Two of these hold the box of a concrete cube mould down on its base plate; 6,000 a year. Heights are from the plate's top, distances from the screw's axis.

- Seat to press on: 12 mm high, 44 mm wide, starting 13 mm inward. The box's wall rises 26 mm inward.
- Support: the plate is flat to 15 mm outward.
- Screw: M10 x 35 with a 21 x 2 mm washer under its head. It should enter the 12 mm thick plate by at least 10 mm without coming through.
- Below the clamp a spring carries an 18 mm washer, whose top is at 12 mm when tight.
- The screw pulls 15 kN dry and up to 20 kN oiled. At least 5 kN must reach the seat at 15 kN.
- With the screw slackened two turns but left in, the clamp must draw back at least 2 mm clear of the seat.
- It lives among wet cement and grit.

An L-shaped block does the job: a heel on the plate, a toe on the seat and the screw between them. The heel bears about 10 mm outward and the toe, covering 8 mm of the seat, 17 mm inward. The toe gets 10/27 of the pull, or 5.6 kN at 15 kN.

The height is 22 mm, so the screw enters the plate by 35 - 2 - 22 = 11 mm and stops 1 mm short of its underside.

The slot is 10.5 x 21.5 mm and gives 11 mm of travel, which takes the toe 3 mm clear. Beside it 21.5 mm of the 32 mm width remains. With a 10 mm bridge, 20 kN gives 7.4 kN x 17 mm / 358 mm³ = 351 MPa. Mild steel would yield, so I use cold-drawn C45 with a proof stress of 410 MPa.

The inside corner has a 5 mm fillet. A 19 mm round seat cut into it lets the lower washer lie flat, and thins the heel to 3.5 mm in the middle.

It is sawn from flat bar, milled in one set-up, tumbled and painted.

The part in CadQuery (millimetres):

```python
"""Clamp."""

import cadquery as cq

PAD_H = 12
CLAMP_W, CLAMP_H, CLAMP_R = 32, 22, 5
HEEL_AT, HEEL_T, TOE_AT = 13, 6, 21
CLAMP_SLOT, CLAMP_TRAVEL = 10.5, 11  # screw slot, so long that the toe draws clear of the pad; its end lies just past the washer
SPRING_SEAT = 19  # flat seat for the lower washer, cut into the fillet

clamp = cq.Workplane("XY", origin=(0, -HEEL_AT, 0)).box(
    CLAMP_W, HEEL_AT + TOE_AT, CLAMP_H, centered=(True, False, False)
)

# Underside of the toe, and the lower washer's seat
step = (
    cq.Workplane("XY", origin=(0, HEEL_T - HEEL_AT, -CLAMP_H))
    .box(2 * CLAMP_W, CLAMP_W + HEEL_AT - HEEL_T, CLAMP_H + PAD_H, centered=(True, False, False))
    .edges("|X")
    .fillet(CLAMP_R)
)
seat = cq.Workplane("XY").circle(SPRING_SEAT / 2).extrude(PAD_H)
clamp = clamp.cut(step).cut(seat)

# Screw slot
slot = (
    cq.Workplane("XY")
    .center(0, CLAMP_TRAVEL / 2)
    .slot2D(CLAMP_TRAVEL + CLAMP_SLOT, CLAMP_SLOT, 90)
    .extrude(CLAMP_H)
)
clamp = clamp.cut(slot)

result = clamp
```
